- Two folding blades turn with a drone motor. This part sits on the motor, centres the propeller and carries the blades' pivots from below; a plate above holds the pivots' other ends.
- Datum: rotor axis, motor's top face.
- Motor: a 20 mm round head stands 3 mm proud; four M5 at (±10, ±15.5), shared with the plate.
- Pivots: 8 mm pins at x ±34, pressed in from below. Their heads, 13 x 1.5 mm, must not touch the motor.
- Round each pin: blade eye 30 mm across and 10 thick, a 1 mm washer on each side, and under them a 20 mm disc spring, 1.15 mm high when free and 0.8 mm at work.
- Each blade folds 90° either way. Its root is 33 mm wide, 18 mm from the pin; its tip is 620 mm from the rotor axis.
- Each blade pulls outward with 3 kN; lift is 370 N, drive 20 N m.
- Needed: 480 a year.

The blades' 3 kN loads the pin holes, and their lift bends the hub. The plate above takes about half, which leaves 1.5 kN at each pin hole. The base is 5 mm thick, less a 1.6 mm recess for the pin's head and a 0.6 mm seat for the spring, so 2.8 mm bears on the 8 mm pin. That is 67 MPa from the pull, easy for 7075, and the hard alloy also keeps the press fit tight.

Lift stresses the base more, because the upright pins don't let the blades flap. Each blade lifts 185 N at about 0.7 of its reach, 434 mm from the axis and 418 mm from the boss's edge, which makes 77 N m there. Shared between base and plate, each 46 x 5 mm, that is about 200 MPa. 7075-T6 yields at some 500 MPa, so it holds, but a softer alloy would have little to spare.

A central boss stands 12.2 mm above the base and sets the gap to the plate: two washers, the eye and 0.2 mm of play. With the spring's seat that makes the 0.8 mm the spring works at, so the blades neither rattle nor jam. The boss is only 32 mm wide, so the roots can swing past 90°.

A 20 mm bore with a small chamfer drops over the motor's head. The base is 100 x 46 mm. All of it is milled from two sides.

The model, in CadQuery:

```python
"""Hub."""

import cadquery as cq

CLEAR = {2.5: 2.9, 3: 3.4, 4: 4.5, 5: 5.5, 6: 6.6}  # clearance holes
LEAD_IN = 0.5
SHAFT_HEAD_D = 20
HUB_L = 100
HUB_W = 46
HUB_BASE = 5
HUB_BOSS = (32, 43)
HUB_HOLES = [(x, y) for x in (-10, 10) for y in (-15.5, 15.5)]
BLADE_PIVOT = 34
BLADE_PIN = 8
BLADE_PIN_SINK = (14, 1.6)
EYE_H = 10
WASHER_T = 1
BLADE_PLAY, SPRING_SEAT = 0.2, (20.5, 0.6)  # a disc spring under the lower washer takes up this play and sets the blade's friction
HUB_H = HUB_BASE + BLADE_PLAY + EYE_H + 2 * WASHER_T

boss = cq.Workplane("XY").rect(*HUB_BOSS).extrude(HUB_H).edges("|Z").fillet(6)
seats = (
    cq.Workplane("XY", origin=(0, 0, HUB_BASE))
    .rarray(2 * BLADE_PIVOT, 1, 2, 1)
    .circle(SPRING_SEAT[0] / 2)
    .extrude(-SPRING_SEAT[1])
)

hub = (
    cq.Workplane("XY")
    .rect(HUB_L, HUB_W)
    .extrude(HUB_BASE)
    .edges("|Z")
    .fillet(10)
    .union(boss)
    .cut(seats)
    .faces("<Z")
    .workplane(origin=(0, 0, 0))
    .pushPoints(HUB_HOLES)
    .hole(CLEAR[5])
    .faces("<Z")
    .workplane(origin=(0, 0, 0))
    .cskHole(SHAFT_HEAD_D, SHAFT_HEAD_D + 2 * LEAD_IN, 90)
    .faces("<Z")
    .workplane(origin=(0, 0, 0))
    .rarray(2 * BLADE_PIVOT, 1, 2, 1)
    .cboreHole(BLADE_PIN, *BLADE_PIN_SINK)
)

result = hub
```
